- Hangs the docking motor of a load port under its base plate and stops the stage at the undocked end.
- Datum: the motor's axis at its mounting flange. The shaft is the lead screw and runs to the rear.
- Motor: NEMA 17, 42.3 mm square, pilot 22 mm, four M3 threads 31 mm apart, 4.5 mm deep.
- The base plate's underside lies 26 mm above the axis. It can be screwed through from above. A slot in it begins 15 mm behind the datum.
- The stage's drive beam comes as near as 20 mm behind the datum. There it should meet a bumper 10 mm long, with an M4 stud of 8 mm.
- Load: up to 100 N along the screw, which the motor holds at standstill.
- Clean room, 15 to 30 °C.
- 300 a year.

Motor and bumper both lie along the screw, close under the base plate, so a single upright plate will do: milled 6061, 50 × 51 × 10 mm.

The thickness does three jobs. The plate's rear face comes to 10 mm behind the flange, so the 10 mm bumper ends exactly where the beam must stop. The bumper's 8 mm stud fits without touching the motor. And the top edge has room for two M4 threads with 3 mm of metal on either side.

Those two screws take the tipping load. With 100 N acting 26 mm below the joint and the screws 5 mm from its edge, each holds 100 × 26 / 5 / 2 = 260 N, little for an M4.

A 22.1 mm bore centres the motor and lets the screw through. The four M3 heads are sunk 3.5 mm into the rear face. The bumper sits 19.5 mm above the axis, between the two M4 threads.

CAD program (build123d, mm):

```python
"""Dock bracket."""

import math
from itertools import product as every
from typing import NamedTuple
from build123d import *

UP, DOWN, FRONT, REAR, LEFT, RIGHT = (Vector(v) for v in ((0, 0, 1), (0, 0, -1), (0, -1, 0), (0, 1, 0), (-1, 0, 0), (1, 0, 0)))
ZERO = Vector(0, 0, 0)
HIGH = (Align.CENTER, Align.CENTER, Align.MAX)
CUT = Mode.SUBTRACT
PITCH = {2.5: 0.45, 3: 0.5, 4: 0.7, 5: 0.8, 6: 1, 8: 1.25, 12: 1.75}
CLEAR = {2.5: 2.9, 3: 3.4, 4: 4.5, 5: 5.5, 6: 6.6, 8: 9}
COUNTERBORE = {3: 6.5, 4: 8, 5: 10, 6: 11, 8: 15}
FLAT_HEAD = 2.24  # ISO 10642: head diameter over thread diameter


def both(half, middle=0):
    return (middle - half, middle + half)


def spots(x, y, z):
    """Every point that these coordinates give; each is one number or several."""
    return [Vector(p) for p in every(*[v if isinstance(v, tuple) else (v,) for v in (x, y, z)])]


def on(points, way=UP, along=None, at=ZERO):
    """A place at each point, with its z along way and its x along along; at is the datum of the points."""
    along = along or (REAR if abs(way.X) > 0.99 else RIGHT - way * way.X)
    return [Plane(at + p, x_dir=along, z_dir=way).location for p in points]


def bore(points, way, d, depth, at=ZERO):
    """Holes into a face that looks along way."""
    with Locations(*on(points, way, at=at)):
        Cylinder(d / 2, depth, align=HIGH, mode=CUT)


def blind_thread(points, way, m, depth, at=ZERO):
    """Tapped holes, drilled three pitches deeper than their thread."""
    bore(points, way, m, depth, at)
    bore(points, way, round(m - PITCH[m], 1), depth + 3 * PITCH[m], at)


class Screws(NamedTuple):
    """A pattern of screws. The points lie in the joint face, way points to the heads, grip is what they clamp, sink the counterbore."""

    kind: str
    m: float
    length: float
    points: list
    way: Vector
    grip: float
    sink: float = 0

    def heads(self, sunk=0):
        return [p + self.way * (self.grip - sunk) for p in self.points]

    def clear(self, at=ZERO):
        bore(self.heads(), self.way, CLEAR[self.m], self.grip, at)
        if self.sink:
            bore(self.heads(), self.way, COUNTERBORE[self.m], self.sink, at)
        if self.kind == "Flat":
            with Locations(*on(self.heads(), self.way, at=at)):
                Cone(self.m / 2, FLAT_HEAD * self.m / 2, (FLAT_HEAD - 1) * self.m / 2, align=HIGH, mode=CUT)

    def tap(self, at=ZERO, through=0):
        if through:
            bore(self.points, self.way, self.m, through, at)
        else:
            blind_thread(self.points, self.way, self.m, math.ceil(2 * (self.length - self.grip + self.sink + 1.5 * PITCH[self.m])) / 2, at)


class Stepper(NamedTuple):
    """Catalogue sizes of a NEMA stepper motor."""

    side: float
    length: float
    holes: float
    hole: float
    deep: float
    pilot: float
    pilot_h: float
    shaft: float
    shaft_l: float


NEMA_17 = Stepper(42.3, 34, 31, 3, 4.5, 22, 2, 8, 100)  # its shaft is the Tr8 x 8 screw of four starts, which a hand can drive back
BUMPER_M = 4
PLATE_T = 12
DOCK_MOTOR = Vector(0, -310, -38)
DOCK_BRACKET_W = 50
DOCK_BRACKET_T = 10
DOCK_BRACKET_SCREWS = Screws("Cap", 4, 16, spots(both(7), DOCK_BRACKET_T / 2, -PLATE_T - DOCK_MOTOR.Z), UP, PLATE_T, 4.5)
DOCK_MOTOR_SCREWS = Screws("Cap", 3, 10, spots(both(NEMA_17.holes / 2), 0, both(NEMA_17.holes / 2)), REAR, DOCK_BRACKET_T, 3.5)
UNDOCK_BUMPER = Vector(0, DOCK_BRACKET_T, 19.5)  # in the dock bracket: the beam meets it


def wall(y):
    """The upright plane at y, with x and z as they are; it looks to the front."""
    return Plane.XZ.offset(-y)


def span(u, v, r=0, mode=Mode.ADD):
    """A rectangle between two pairs of coordinates, in the sketch being drawn."""
    with Locations((sum(u) / 2, sum(v) / 2)):
        if r:
            RectangleRounded(abs(u[1] - u[0]), abs(v[1] - v[0]), r, mode=mode)
        else:
            Rectangle(abs(u[1] - u[0]), abs(v[1] - v[0]), mode=mode)


with BuildPart() as bracket:
    with BuildSketch(wall(0)):
        span(both(DOCK_BRACKET_W / 2), (-DOCK_BRACKET_W / 2, -PLATE_T - DOCK_MOTOR.Z))
        Circle((NEMA_17.pilot + 0.1) / 2, mode=CUT)  # NEMA 17 pilot
    extrude(amount=-DOCK_BRACKET_T)
    DOCK_MOTOR_SCREWS.clear()
    DOCK_BRACKET_SCREWS.tap()
    bore([UNDOCK_BUMPER], REAR, BUMPER_M, DOCK_BRACKET_T)

result = bracket.part
```
